- Connects the right hip flexion drive of an exoskeleton to the side arm behind it.
- Datum: hip axis at the drive's output face, 228 mm from the body's middle; x forward, y up, z outward.
- Drive flange on z = 0: 98 mm across, 52 mm bore, twelve M3 screws on a 64 mm circle from the inner side, the first at 12.5 degrees from x, two 3 mm dowels on the same circle at 57.5 and -92.5 degrees from x, projecting 3 mm. In the bore sits the drive's hub, which twists against the flange: it begins at z = 2, and at z = 0.5 within 31.4 mm across.
- Side arm: overlaps from x = -100 to -52, between z = -13 and 0. It has six M6 screws, at x = -91 (y = 4, 32), -76 and -61 (y = 15, 32).
- Everything swings 21 degrees outward about a fore-aft axis 90 mm from the middle, at hip height. Side arm and plate also turn 8 degrees either way about an upright axis, 181.5 mm behind the hip axis and 90 mm from the middle, which swings along. A body pad, 178 to 183 mm from the middle, begins 85 mm above the fore-aft axis; pass under it.
- Load: 102 N m about the hip axis, and up to 190 N m twisting the plate about x.
- Two a year.

The pad decides the height. With its inner face at z = -26, 112 mm outside the swing axis, an edge at height 42 rises to 112 sin 21.1° + 42 cos 21.1° = 79.5 mm at the stop. The top face slopes up from there and passes the pad with 3.8 mm to spare; an edge at 48 would touch it. The tongue and the inner half of the round end therefore stop at 42, while the outer half keeps the flange's full seat.

That outer half clears the pad only while the side arm is straight. Turned in by more than 2° at the stop, its top at height 49 comes under the pad, rises to 88.4 mm and runs 3.4 mm into it. A higher pad would not free it: the side arm, 70 mm high, reaches 111 mm under the pad, and at 8° the plate's inner edge stands 155 mm from the middle, 23 mm into the wearer's side of the pad. Nor would a lower plate: the drive flange is as high, and at 5.9° its face on z = 0 comes to 138 cos 5.9° - 181.5 sin 5.9° = 118.6 mm outside the swing axis, where it too rises to 118.6 sin 21.1° + 49 cos 21.1° = 88.4 mm, 3.4 mm into the pad.

So no plate meets the whole brief, and the lead engineer has to choose before one is made. Either the yoke that carries the side arm becomes 25 mm longer, which sets the hip axis 253 mm from the middle instead of 228. At 8° the plate's top then passes outside the pad with 4 mm to spare. Thigh bar and thigh cuff rod must lead back in by as much, and the 190 N m must be worked out anew. Or the yoke's stops end the inward turn at 1° instead of 8°. The plate's top then passes outside the pad with 3 mm to spare and the side arm with 1 mm, and the leg stays as it is, but nearly all of the inward turn is lost. The longer yoke is the better choice, as it keeps the whole movement. The model below shows the plate for the brief's 228 mm.

The plate is milled from 7075, tumbled and anodised. Its tongue is 48 × 13 mm; 190 N m twists it with 190,000/(0.278 × 48 × 13²) = 84 MPa. The six M6 threads go through it.

A 1.5 mm pilot centres the drive flange. Behind it a 78 mm pocket leaves 10 mm of metal and sinks the countersunk M3 heads. Three windows in the front rim save weight; they need a third set-up.

The model, in build123d:

```python
"""Hip plate R."""

import math
from functools import cache
from build123d import *

RANGES = {"abduction": (-20, 20), "rotation": (-8, 8), "hip": (-23, 108), "knee": (-4, 111), "ankle": (-43, 36), "inversion": (-12, 12)}
UNIT_R = 49
PORT_ANGLE = 60
FLANGE_BORE = 52
FLANGE_PCD = 64
FLANGE_SCREWS = 12
FLANGE_DOWELS = (15, 165)
FLANGE_DOWEL_D = 3
FLANGE_DOWEL_Z = -3
DOWEL_OVER = 0.01
YOKE_TOP = 70
ARM_H = 76
ARM_T = 26
ARM_LAP = (-100, -52)
ARM_Y = YOKE_TOP - ARM_H / 2
ARM_HOLES = [(x, y) for x, low in ((-91, -28), (-76, -17), (-61, -17)) for y in (low, 0)]
HIP_PLATE_TOP = 42  # the plate's inner half passes under the pelvis pad at the abduction stop
MOUNT_T, MOUNT_POCKET, MOUNT_PILOT, WINDOW_FROM = 10, 78, 1.5, 24
CLEARANCE = {2: 2.4, 2.5: 2.9, 3: 3.4, 4: 4.5, 5: 5.5, 6: 6.6, 8: 9}
OUT = (0, 0, 1)
IN = (0, 0, -1)
FROM_CORNER = (Align.MIN, Align.MIN, Align.MIN)


def sin(angle):
    return math.sin(math.radians(angle))


def cos(angle):
    return math.cos(math.radians(angle))


def slipped(d):
    return round(d + DOWEL_OVER + 0.02, 2)


def polar(radius, angle):
    return radius * cos(angle), radius * sin(angle)


def at(x, y, z, facing=OUT):
    """A place on a face; holes go in and screws point against `facing`."""
    return Plane((x, y, z), z_dir=facing).location


def circle_of(pcd, count, z, facing=OUT, start=0):
    return [at(*polar(pcd / 2, start + 360 * k / count), z, facing) for k in range(count)]


def outline(points, mode=Mode.ADD):
    """A polygon in the open sketch, whichever way its corners are listed."""
    turn = sum(a[0] * b[1] - a[1] * b[0] for a, b in zip(points, [*points[1:], points[0]]))
    return Polygon(*(points if turn > 0 else points[::-1]), align=None, mode=mode)


def corners(sketch, inside):
    """The inside or the outside corners of a sketch."""
    found = []
    for face in sketch.sketch_local.faces():
        for vertex in face.vertices():
            point = vertex.center()
            ways = [e % 0 if (e @ 0 - point).length < 1e-4 else -(e % 1) for e in face.edges() if min((e @ 0 - point).length, (e @ 1 - point).length) < 1e-4]
            if len(ways) == 2 and (ways[0] + ways[1]).length > 0.05 and face.is_inside(point + (ways[0] + ways[1]).normalized() * 0.2) != inside:
                found.append(vertex)
    return found


def broken(profile):
    """A lathe profile of (r, z); a third number chamfers that corner."""
    points = []
    for k, corner in enumerate(profile):
        here = Vector(*corner[:2])
        beside = [Vector(*profile[i % len(profile)][:2]) for i in (k - 1, k + 1)]
        points += [here + (other - here).normalized() * corner[2] for other in beside] if len(corner) > 2 else [here]
    return [(p.X, p.Y) for p in points]


def turned(profile, mode=Mode.ADD):
    """Revolves a lathe profile about z in the open part."""
    with BuildSketch(Plane.XZ) as section:
        outline(broken(profile))
    return revolve(section.sketch, Axis.Z, mode=mode)


def block(x, y, z, mode=Mode.ADD):
    """A box between two values on each axis, in the open part."""
    with Locations((x[0], y[0], z[0])):
        Box(x[1] - x[0], y[1] - y[0], z[1] - z[0], align=FROM_CORNER, mode=mode)


@cache
def lathe_part(*profile):
    with BuildPart() as piece:
        turned(profile)
    return piece.part


def holes(places, d, depth):
    with Locations(*places):
        add(lathe_part((0, 0), (d / 2, 0), (d / 2, -depth), (0, -depth)), mode=Mode.SUBTRACT)


def countersunk(places, d, depth, hole=None, rise=0):
    """Clearance holes for ISO 10642 heads; in a hollow face the cone rises past the head."""
    r, head = (hole or CLEARANCE[d]) / 2, 1.12 * d
    with Locations(*places):
        add(lathe_part((0, rise), (head + rise, rise), (r, r - head), (r, -depth), (0, -depth)), mode=Mode.SUBTRACT)


FLANGE_PINS = [polar(FLANGE_PCD / 2, angle) for angle in FLANGE_DOWELS]
HIP_FLANGE_TURN = sum(RANGES["hip"]) / 2 - PORT_ANGLE - 90


def flange_mount(x, turn):
    """Pilot, pocket, screw and dowel holes for an output flange that lies on z = 0, in the open part."""
    with Locations((x, 0)):
        add(lathe_part((0, 0), (FLANGE_BORE / 2 - 0.08, 0), (FLANGE_BORE / 2 - 0.08, MOUNT_PILOT, 0.4), (0, MOUNT_PILOT)))
    holes([at(x, 0, -MOUNT_T)], MOUNT_POCKET, 30)
    holes([at(x, 0, MOUNT_PILOT)], 44, 30)
    countersunk([Pos(x, 0) * p for p in circle_of(FLANGE_PCD, FLANGE_SCREWS, -MOUNT_T, IN, turn)], 3, MOUNT_T, 3.2)
    holes([Pos(x, 0) * Rot(0, 0, turn) * at(*pin, 0) for pin in FLANGE_PINS], slipped(FLANGE_DOWEL_D), 1 - FLANGE_DOWEL_Z)


@cache
def make_hip_plate_r():
    with BuildPart() as plate:
        with BuildSketch() as plan:
            Circle(UNIT_R)
            outline([(ARM_LAP[0], YOKE_TOP - ARM_H), (-62, YOKE_TOP - ARM_H), (-30, -36), (0, HIP_PLATE_TOP), (ARM_LAP[0], HIP_PLATE_TOP)])
            fillet(corners(plan, inside=True), 6.5)
            fillet(corners(plan, inside=False), 2)
        extrude(amount=-ARM_T)
        block((-120, ARM_LAP[1] + 0.2), (-60, 80), (-ARM_T / 2, 0), Mode.SUBTRACT)
        block((-UNIT_R, UNIT_R), (HIP_PLATE_TOP, YOKE_TOP), (-ARM_T, -ARM_T / 2), Mode.SUBTRACT)
        flange_mount(0, HIP_FLANGE_TURN)
        holes([at(x, ARM_Y + y, -ARM_T / 2) for x, y in ARM_HOLES], 6, ARM_T / 2)
        with BuildSketch(Plane.YZ.offset(WINDOW_FROM)):
            with Locations((0, -17.5)):
                with GridLocations(20, 0, 3, 1):
                    RectangleRounded(16, 11, 3.2)
        extrude(amount=40, mode=Mode.SUBTRACT)
    return plate.part


result = make_hip_plate_r()
```
